Two fume hoses and a cable carrier reach a robot's welding head in a plastic yoke. Design what holds this yoke to the head's mast.

Datum: rear face of the mast, at the lower of two screws; x forward, z up.
- M8 screws come through the mast from the front, at z = 0 and 40 mm, on its centreline. There is no room for nuts behind.
- The mast ends at z = 145 mm. Leads drop in front of the yoke, so keep that side free.
- The yoke's tab is 50 mm wide and held by two M6 screws, 28 mm apart across, with their middle at x = −49, z = 188 mm. The tab's seat rises forward at 50° to the horizontal and faces up and back.
- Allow 200 N from the hoses in any direction, about 200 mm from the upper mast screw.
- Light weight matters. Three a year.

Everything lies on one centreline, so a single bent strip can reach from mast to yoke. It is laser-cut from 12 mm 5052-H32, 50 mm wide like the yoke's tab, and folded twice. The first bend, 50°, takes it up and back, away from the leads. The second, 90°, brings it forward again under the tab at the right slope. Both inside radii are 30 mm, two and a half times the thickness. At 12 mm this temper needs at least twice its thickness, 24 mm; at one and a half times, 18 mm, the outside of the bends may crack. The flats under the tab and at the mast stay long enough: each runs 21 mm past the middle of the nearest screw before its bend begins.

With no room for nuts, the strip itself is tapped: two M8 for the mast and two M6 for the yoke. Twelve millimetres gives these threads enough length.

The hoses' 200 N at 200 mm makes 40 N·m. At an M8 hole the section modulus is 42 × 12² / 6 = 1,008 mm³, so the stress is 40 MPa, well below the alloy's yield.

The part in build123d (millimetres):

```python
"""Head strap, drawn from the middle of the robot's tool flange: the brief's datum lies at x = 70, y = 65, z = 255."""

from build123d import *

CUTOUT = 50
HEAD_PLATE = 20
HEAD_Y = 65
MAST = (40, 80)
MAST_X = CUTOUT + HEAD_PLATE + MAST[0] / 2
YOKE_BOLTS = (255, 295)
SPIGOT_X = 185
HOSE_BEND = 400
HOSE_TURN = 50
HOSE_KNEE = 200
YOKE_T = 24
YOKE_TAB = 62
STRAP = 12
STRAP_WIDE = 50
DOWN = (Align.CENTER, Align.CENTER, Align.MAX)
CUT = Mode.SUBTRACT


def facing(way, x=0, y=0, z=0):
    """A place at x, y, z whose z axis points that way."""
    across, normal = {"+X": ((0, 1, 0), (1, 0, 0)), "-X": ((0, 1, 0), (-1, 0, 0)), "+Y": ((1, 0, 0), (0, 1, 0)),
                      "-Y": ((1, 0, 0), (0, -1, 0)), "+Z": ((1, 0, 0), (0, 0, 1)), "-Z": ((1, 0, 0), (0, 0, -1))}[way]
    return Plane((x, y, z), across, normal).location


def spots(points, at=Pos()):
    return [at * Pos(*p) for p in points]


def holes(places, d, depth):
    """Holes that go down from each place."""
    with Locations(*places):
        Cylinder(d / 2, depth, align=DOWN, mode=CUT)


def outline(points, radius=0):
    """A closed polygon as a sketch, its corners rounded."""
    with BuildSketch() as sketch:
        with BuildLine():
            Polyline(*points, close=True)
        make_face()
        if radius:
            fillet(sketch.vertices(), radius)
    return sketch.sketch


def slab(sketch, z0, z1, at=Pos(), mode=Mode.ADD):
    extrude(at * Pos(0, 0, z0) * sketch, z1 - z0, dir=Plane(at).z_dir, mode=mode)


def folded(points, t, radius=1.5):
    """The section of a sheet folded along these points, which lies to their left; the inside radius is so many times its thickness."""
    line = [Vector(*p) for p in points]
    ways = [(b - a).normalized() for a, b in zip(line, line[1:])]
    lefts = [Vector(-w.Y, w.X) for w in ways]
    other = [p + (a + b) * (t / (1 + a.dot(b))) for p, a, b in zip(line, lefts[:1] + lefts, lefts + lefts[-1:])]
    with BuildSketch() as sketch:
        add(outline(line + other[::-1]))
        for p, q, a, b in zip(line[1:], other[1:], ways, ways[1:]):
            for corner, outside in ((p, a.cross(b).Z > 0), (q, a.cross(b).Z < 0)):
                fillet(sketch.vertices().sort_by_distance(corner)[0], t * (radius + outside))
    return sketch.sketch


YOKE_HOLES = [(-YOKE_TAB, -14), (-YOKE_TAB, 14)]


def along_tab(yoke, *xs):
    """Points of a strap that lies under a yoke's tab, seen from the right."""
    return [((yoke * Pos(x, 0, 0)).position.X, (yoke * Pos(x, 0, 0)).position.Z) for x in xs]


HOSE_END = Pos(SPIGOT_X - HOSE_BEND, 0, HOSE_KNEE) * Rot(0, -HOSE_TURN, 0) * Pos(HOSE_BEND, 0, 0)
HEAD_YOKE = Pos(0, HEAD_Y, 0) * HOSE_END * Pos(0, 0, -YOKE_T)

back = MAST_X - MAST[0] / 2
tip, knee = along_tab(HEAD_YOKE, -YOKE_TAB + 14, -125)
with BuildPart() as part:
    # 30 inside the bends: 5052-H32 this thick may crack below twice its thickness
    slab(folded([tip, knee, (back - STRAP, YOKE_BOLTS[1] + 35), (back - STRAP, YOKE_BOLTS[0] - 20)], STRAP, 2.5), -STRAP_WIDE / 2, STRAP_WIDE / 2, facing("-Y", 0, HEAD_Y))
    holes([facing("+X", back, HEAD_Y, z) for z in YOKE_BOLTS], 8, STRAP)
    holes(spots(YOKE_HOLES, HEAD_YOKE), 6, STRAP)

result = part.part
```
